- Keeps an O-ring in the socket of a drone's lift-out container, guides the container's spigot in, and catches what drips when it is lifted.
- Datum: the socket's top face, on the throat axis, mm.
- Socket: glass-filled polypropylene, bore 57, with a 0.75 mm 45° lead-in. The O-ring, 3 mm thick, lies on a step 5.5 below the datum.
- Spigot: 52 mm, growing to 52.6.
- About 40 mL falls from it.
- Container's floor: 3 above the datum near the axis, at least 6 above at 60 mm radius.
- The socket's screws, 65 from the axis with 8 mm heads, are driven from above afterwards.
- Pesticides. 5,000 a year.

A ring with a dish round it covers all three jobs. It is moulded in PP-GF30, the socket's own plastic, so the two can be welded and need no screws or further seal.

A short collar, 56.9 mm across, enters the bore by 1.5 mm. That leaves the O-ring about 1 mm of play in height, so it is held but not crushed. The hole is 53.2 mm, and a 45° funnel above it leads the spigot in.

The container's floor is only 3 mm up, so the dish starts as a flat 1.5 mm plate and rises further out, where there is room. Its rim stands 5 mm high at 60 mm radius. A larger one would cover the screw heads, which begin at 61 mm. Dish and funnel hold 43 mL to the brim, enough on level ground; on a slope some will run over.

CAD program (CadQuery, mm):

```python
"""Seal retainer. Keeps the throat seal in the seat and leads the spigot in. Its dish holds what drains from the spigot when the container is lifted."""

import cadquery as cq

THROAT_D = 52

DISH_R, DISH_H, DISH_T = (55, 60), 5, 1.5

bore, fit = THROAT_D / 2 + 0.6, THROAT_D / 2 + 2.45

points = [
    (bore, -1.5),
    (fit, -1.5),
    (fit, 0),
    (DISH_R[0] + 0.4, 0),
    (DISH_R[1], DISH_H - DISH_T),
    (DISH_R[1], DISH_H),
    (DISH_R[1] - 0.6, DISH_H),
    (DISH_R[0], DISH_T),
    (bore + 2, DISH_T),
    (bore, -0.5),
]

profile = (
    cq.Sketch()
    .polygon(points + points[:1])
    .vertices(cq.selectors.NearestToPointSelector((fit, 0, 0)))
    .fillet(DISH_T / 2)
    .reset()
    .vertices(cq.selectors.NearestToPointSelector((DISH_R[0] + 0.4, 0, 0)))
    .fillet(2 * DISH_T)
    .reset()
    .vertices(cq.selectors.NearestToPointSelector((DISH_R[0], DISH_T, 0)))
    .fillet(DISH_T)
    .reset()
)

result = cq.Workplane("XZ").placeSketch(profile).revolve(360, (0, 0, 0), (0, 1, 0))
```
